A folding two-blade propeller needs an upper tie between its blade pivots, so that the pivots are held at both ends. Measure from the rotor's axis along the line of the pivots.

At ±24 mm stand steel bushes, 6 mm outside and bored for M4, with M4 threads in the hub below them. A 14 mm nylon washer lies on each blade and must be fully covered. Two M3 screws at ±11.5 mm hold the hub to the motor; a 2.5 mm key must reach them from above with this part in place. At 6,000 rpm each blade pulls outward with 1.7 kN, midway between hub and tie, so half comes here. Balance matters, and nothing should stand up into the air more than it must. Spray and rain hit it. 60,000 a year.

Half of 1.7 kN is 850 N of plain tension, so a flat strip will do. I use 3.5 mm 6061-T6. Its ends are 14 mm round, which just covers the washers.

Two slots, 9 × 5 mm, let the key through to the hub's screws. They are the weakest place: about 3.7 mm of metal remains on either side, and 850 / (2 × 3.7 × 3.5) = 33 MPa. The sides bow out to 14 mm in the middle because the slots and a 6 mm centre hole take metal there, and draw in toward the ends.

Countersunk M4 screws lie flush on top. At their seats the stress is about 30 MPa, so the sinks don't govern.

A progressive die pierces and blanks the strip, and a jig guides the countersinking. The shape is the same after half a turn, so it is balanced as cut. Anodising keeps off corrosion.

The model, in build123d:

```python
"""Propeller link."""

from build123d import *

CLEAR = {3: 3.4, 4: 4.5}
BLADE_PIVOT = 24
PROP_END_R = 7
LINK_T = 3.5
LINK_SLOT, LINK_SLOT_X, LINK_HOLE = (9, 5), 10.5, 6
CUT = Mode.SUBTRACT


def link_outline():
    with BuildSketch() as outline:
        with Locations((BLADE_PIVOT, 0), (-BLADE_PIVOT, 0)):
            Circle(PROP_END_R)
        with BuildLine():
            for way in (1, -1):
                ThreePointArc((-BLADE_PIVOT, way * 4), (0, way * 7), (BLADE_PIVOT, way * 4))
                Line((way * BLADE_PIVOT, -4), (way * BLADE_PIVOT, 4))
        make_face()
        fillet([v for v in outline.vertices() if 15 < abs(v.X) < BLADE_PIVOT and abs(v.Y) > 1], 4)
    return outline.sketch


with BuildPart() as link:
    with BuildSketch():
        add(link_outline())
        Circle(LINK_HOLE / 2, mode=CUT)
        with Locations((LINK_SLOT_X, 0), (-LINK_SLOT_X, 0)):
            SlotOverall(*LINK_SLOT, mode=CUT)
    extrude(amount=LINK_T)
    with Locations((BLADE_PIVOT, 0, LINK_T), (-BLADE_PIVOT, 0, LINK_T)):
        CounterSinkHole(CLEAR[4] / 2, 4.5, counter_sink_angle=90)  # ISO 10642 M4

result = link.part
```
